First gear in the drive of a robot's forearm roll, carried by a servo motor's shaft alone. Distances run from the motor's flange face along the shaft.

- Shaft: 22 mm across, from a shoulder at 8 to its end at 42, with a 6 mm key standing 2.5 high. An M8 thread in its end takes a screw with a washer of 27 mm.
- Mating wheel: 81 teeth, module 2, 20° pressure angle, between 71 and 89. Centre distance 103 mm.
- The pocket round the pinion is 56 mm across and ends at 94.
- Torque 12 N m, peak 32; up to 4,000 rpm, both directions, in grease.
- The screw must be reached from the toothed end.
- 3,000 a year.

A centre distance of 103 with module 2 makes 103 teeth in all, so this gear has 22. Its teeth lie well beyond the shaft's end, which calls for a long sleeve with the gear at its far end.

The sleeve is 36 mm across and seats on the shaft's shoulder. It is bored 22 over the shaft, then 28 up to the front, so washer, screw and key all pass through the teeth. The key seat reaches 13.8 mm from the axis, so it barely marks the wider bore, whose radius is 14. Under the teeth the rim is 5.5 mm thick.

The teeth run from 70 to 90, one millimetre past the wheel on each side. At peak they carry 32 / 0.022 = 1,450 N. The sleeve, bent 38 mm beyond the shaft's end, sees about 20 MPa.

16MnCr5 is turned, broached and hobbed, then carburised for wear and ground.

The model, in CadQuery:

```python
"""J4 pinion, for the forearm's roll. The motor's flange face is at z = 0 and the shaft points to -Z, so a distance of 90 along it is z = -90."""

import math
import cadquery as cq

SHAFT, SHAFT_END = 22, 42
MOTOR_SHOULDER = 8
FOREARM_REAR = -136
PLATE_REAR = FOREARM_REAR - 20

PRESSURE_ANGLE, BACKLASH = 20, 0.14
KEY = (6, 6, 3.5)  # DIN 6885: width, height, depth in the shaft
WRIST_MODULE, TEETH = 2, 22
GEAR_PLANES = (-85, -67)

low, high = PLATE_REAR - GEAR_PLANES[1] - 1, PLATE_REAR - GEAR_PLANES[0] + 1
seat = -SHAFT_END - 1
tip = WRIST_MODULE * (TEETH + 2)
HUB, RELIEF, CHAMFER = 36, 28, 0.5


def flank(module, teeth, count=3, backlash=BACKLASH):
    """Points (radius, angle from the middle of the gap) up one involute flank."""
    pitch, alpha = module * teeth / 2, math.radians(PRESSURE_ANGLE)
    base = pitch * math.cos(alpha)
    involute = lambda radius: math.tan(math.acos(base / radius)) - math.acos(base / radius)
    low, high = max(base, pitch - 1.25 * module), pitch + 1.1 * module
    return [
        (r, (math.pi * module / 2 + backlash) / (2 * pitch) - involute(pitch) + involute(r))
        for r in (low + (high - low) * k / (count - 1) for k in range(count))
    ]


def tooth_gap(module, teeth, low, high):
    points = flank(module, teeth)
    side = [(r * math.cos(a), r * math.sin(a)) for r, a in points]
    other = [(x, -y) for x, y in side]
    deeper = module * (teeth / 2 - 1.25) / points[0][0]
    return (
        cq.Workplane("XY", origin=(0, 0, low))
        .moveTo(*side[0])
        .threePointArc(side[1], side[2])
        .lineTo(side[2][0] + module, 0)
        .lineTo(*other[2])
        .threePointArc(other[1], other[0])
        .lineTo(other[0][0] * deeper, other[0][1] * deeper)
        .lineTo(side[0][0] * deeper, side[0][1] * deeper)
        .close()
        .extrude(high - low)
    )


# The turned blank, as (radius, z)
blank = [
    (tip / 2 - CHAMFER, low),
    (tip / 2, low + CHAMFER),
    (tip / 2, high - CHAMFER),
    (tip / 2 - CHAMFER, high),
    (HUB / 2, high),
    (HUB / 2, -MOTOR_SHOULDER - CHAMFER),
    (HUB / 2 - CHAMFER, -MOTOR_SHOULDER),
    (SHAFT / 2 + CHAMFER, -MOTOR_SHOULDER),
    (SHAFT / 2, -MOTOR_SHOULDER - CHAMFER),
    (SHAFT / 2, seat),
    (RELIEF / 2, seat),
    (RELIEF / 2, low + CHAMFER),
    (RELIEF / 2 + CHAMFER, low),
]
wheel = cq.Workplane("XZ").polyline(blank).close().revolve(360, (0, 0, 0), (0, 1, 0))

# Teeth
gap = tooth_gap(WRIST_MODULE, TEETH, low, high).val()
gaps = (
    cq.Workplane("XY")
    .polarArray(0, 180 / TEETH, 360, TEETH)
    .eachpoint(lambda loc: gap.moved(loc))
)
wheel = wheel.cut(gaps)

# Keyway
keyway_top = SHAFT / 2 + KEY[1] - KEY[2] + 0.3
wheel = wheel.cut(cq.Workplane("XY").box(keyway_top, KEY[0], 600, centered=(False, True, True)))

result = wheel
```
